Finger and thumb turn this knob to shift a tester's table sideways, 1.5 mm a turn. All distances are from the outer face of the plate behind it.
- Screw end: 5.96 mm across, reaching out 15.7 mm. It has a flat 2.2 mm from the axis, between 3.7 and 11.7 mm out.
- Drag stack on the screw, between plate and knob: two hardened washers, 12 mm across and 1.2 mm thick, with a wave spring 0.7 mm high between them. The knob must hold it at 3.1 mm.
- Table: its underside passes 11 mm above the screw's axis, and can reach 15.5 mm out over the knob. The knob must still be easy to grip.
- Room outward: 45 mm.
- Torque: up to 0.6 N·m against a stop.
- Removable with hand tools; wiped with alcohol.
- 300 a year.

The table decides the shape. Its underside passes 11 mm above the axis, so a 20 mm knob clears it by 1 mm. At full stroke the table covers the first 15.5 mm. The knob is 27.5 mm long and starts 0.7 mm from the plate, so 12.7 mm still stands out for the fingers.

It is turned from aluminium 6061-T6 and anodised against wear and alcohol. A recess in the inner face, 12.5 mm across and 2.4 mm deep, takes most of the washer stack. With the 0.7 mm gap this gives the 3.1 mm that the stack needs.

Behind the recess, a reamed 6 mm bore reaches 16 mm from the inner face, 1 mm past the end of the screw. An M4 set screw, 7 mm from the inner face, meets the middle of the flat. A 6 mm long one ends 1.8 mm below the surface, so it can't catch the table.

CAD program (CadQuery, mm):

```python
"""Cross knob. Origin on its inner face, 0.7 mm out from the plate; z points outward."""

import cadquery as cq

KNOB_THRUST = (6.1, 12, 1.2)  # hardened washers, one on each side of a wave spring, greased
KNOB_RECESS = (KNOB_THRUST[1] + 0.5, 2 * KNOB_THRUST[2])  # their room: across, deep
LEAD_IN = 0.3  # chamfer at the mouth of a seat
REAM_ROOM, REAM_STOCK = 1, 0.2  # the drill is so much deeper and smaller than the reamer
CROSS_JOURNAL_D = 6
CROSS_KNOB_D, CROSS_KNOB_L = 20, 27.5
CROSS_KNOB_BORE = 16
CROSS_KNOB_SCREW = 7


def ream(d, depth):
    """A blind reamed hole with a lead-in, up from z = 0, that ends in the drill's point."""
    drill = d - REAM_STOCK
    end = depth + REAM_ROOM
    return (
        cq.Workplane("XZ")
        .polyline([
            (0, 0),
            (d / 2 + LEAD_IN, 0),
            (d / 2, LEAD_IN),
            (d / 2, depth),
            (drill / 2, depth),
            (drill / 2, end),
            (0, end + 0.3 * drill),
        ])
        .close()
        .revolve(360, (0, 0), (0, 1))
    )


def rod(d, length, bevel):
    """A round with both outer edges chamfered, standing on z = 0."""
    return cq.Workplane("XY").circle(d / 2).extrude(length).faces("<Z or >Z").edges().chamfer(bevel)


recess = cq.Workplane("XY").circle(KNOB_RECESS[0] / 2).extrude(KNOB_RECESS[1])
journal = ream(CROSS_JOURNAL_D, CROSS_KNOB_BORE - KNOB_RECESS[1]).translate((0, 0, KNOB_RECESS[1]))
screw = (
    cq.Workplane("XZ", origin=(0, 0, CROSS_KNOB_SCREW))
    .circle(4 / 2)
    .extrude(-CROSS_KNOB_D / 2)  # M4 set screw
)

knob = rod(CROSS_KNOB_D, CROSS_KNOB_L, 1).cut(recess).cut(journal).cut(screw)

result = knob
```
